In our tube mixer, three idler cranks carry a platform round a 3 mm circle. Each crank ends in a ball bearing, 19 mm across and 6 mm wide, and this part joins that bearing to the platform's aluminium plate. It has to give a little sideways, because the cranks' throws differ slightly and the plate grows: 47 mm from its centre, 30 K of warming moves it out by 0.03 mm.

The plate is 8 mm thick. From below it can have a pocket up to 25 mm across, with at least 1.5 mm of metal left above. The bearing's top face lies 5.5 mm above the plate's underside. Only its outer ring, from 15.6 to 19 mm, may be touched; a 12 mm washer, 1 mm thick, turns above the inner ring with a screw head 2.2 mm high on it. For these the plate has a 16 mm hole right through above each bearing.

The plate presses on each bearing with 33 N, and with up to 55 N at 1,800 rpm. At assembly it is lowered over all three bearings at once. The place is warm and dry, with traces of bearing grease. Make 4,500 a year.

A rigid seat would make the three cranks fight over small differences in throw, so the bearing sits in rubber. I press the cup from NBR of 50 Shore A, which stands bearing grease.

It is 23 mm across and 6.5 mm high. The bore is 18.6 mm, 0.4 mm less than the bearing, so the 2.2 mm wall is squeezed to 2.0 mm and holds the outer ring without play. That wall is what gives sideways.

The plate rests on the bearing through the cup's floor. Plate and pocket leave 8 - 1.5 - 5.5 = 1 mm for it. Its 16 mm hole clears the washer by 2 mm all round, and the floor touches only the outer ring. On that ring, from 16 to 19 mm, 55 N makes 55 / 82 = 0.7 MPa.

The mouth opens to 20.2 mm over the first 1.2 mm. It finds the bearing even when the plate comes down on three at once. The mould parts at this mouth.

The part in FreeCAD (millimetres):

```python
"""Bearing cup."""

import FreeCAD as App
import Part
from FreeCAD import Vector

IDLER_BEARING = (8, 19, 11.5)
IDLER_CLEAR = 16
CUP_D = 23
CUP_H = 6.5
CUP_FLOOR = 1
CUP_GRIP = 0.4


def make_bearing_cup():
    """Rubber of 50 Shore A round the upper bearing of an idler crank."""
    bore = IDLER_BEARING[1] - CUP_GRIP
    cup = Part.makeCylinder(CUP_D / 2, CUP_H)
    cup = cup.cut(Part.makeCylinder(bore / 2, CUP_H - CUP_FLOOR))
    cup = cup.cut(Part.makeCylinder(IDLER_CLEAR / 2, CUP_H))
    cup = cup.cut(Part.makeCone(bore / 2 + 0.8, bore / 2, 1.2))
    return cup.removeSplitter()


result = make_bearing_cup()
Part.show(result)
```
